A motor's shaft sits in the slit nose of a coupler. This part squeezes the nose shut, and lets go again when the motor is changed.

- Nose: 6.96 mm outside, 8.5 mm long, with a 0.8 mm slit right through it. A 14.5 mm flange stands at its root.
- Motor shaft: 3.175 mm, steel on steel; it must hold 0.49 N m.
- Students tighten it with one small hex key, from the side, through a slot in the housing. The slot ends 5 mm from the nose's free end, measured toward the flange.
- It spins with the motor, at up to 19,300 rpm, and everything must stay within 9.5 mm of the axis.
- Indoors. 4,000 a year.

To hold 0.49 N m on a 3.175 mm shaft with a friction of 0.15, the two halves of the nose must press with 490 / (2 × 0.15 × 1.59) = about 1,000 N. One #8-32 set screw gives that, pushing square to the slit while the ring backs up the other half. Nothing keeps the loose ring from turning on the nose, though, and a screw that stands over the slit doesn't close it. So before the motor goes in, students turn the ring until the screw is square to the slit, which shows at the nose's free end, and leave the key in the screw until it is tight.

So the part is a plain steel ring, 15 mm outside with a 7 mm bore, as long as the nose. Its 4 mm wall gives the screw five turns of thread. The screw's hole is 3.5 mm from the free end, where the key can reach it through the slot, and goes through one wall only. A clamping ring with its own slit and cross screw would need ears, or a larger ring to sink the screw in; either takes more room and throws the coupler further out of balance.

Free-cutting steel turns and taps cleanly. Edges are broken by 0.3 mm, and the ring is blackened.

The part in build123d (millimetres):

```python
"""Coupler collar. Its set screw closes the coupler's slit."""

from build123d import *

LEAD_IN = 0.3
NO_8 = (4.17, 0.794, 6.86, 4.17, 3.57)
COUPLER_NOSE_LENGTH = 8.5
LOCK_COLLAR, LOCK_COLLAR_BORE, SET_SCREW_Z = 15, 7, 3.5  # the set screw's place is from the end of the nose


def half_section(points):
    """The sketch, from (radius, z) points, that a round piece is revolved from."""
    with BuildSketch(Plane.XZ) as section:
        with BuildLine():
            Polyline(*points, close=True)
        make_face()
    return section.sketch


def ring_section(bore, outside, length, edge=0.0):
    """Half section of a sleeve on z = 0, its four edges broken."""
    a, b = bore / 2, outside / 2
    if not edge:
        return half_section([(a, 0), (b, 0), (b, length), (a, length)])
    return half_section([(a + edge, 0), (b - edge, 0), (b, edge), (b, length - edge), (b - edge, length), (a + edge, length), (a, length - edge), (a, edge)])


section = ring_section(LOCK_COLLAR_BORE, LOCK_COLLAR, COUPLER_NOSE_LENGTH, LEAD_IN)
with BuildPart() as collar:
    revolve(section, Axis.Z)
    with BuildSketch(Plane.YZ):
        with Locations((0, SET_SCREW_Z)):
            Circle(NO_8[0] / 2)
    extrude(amount=LOCK_COLLAR, mode=Mode.SUBTRACT)

result = collar.part
```
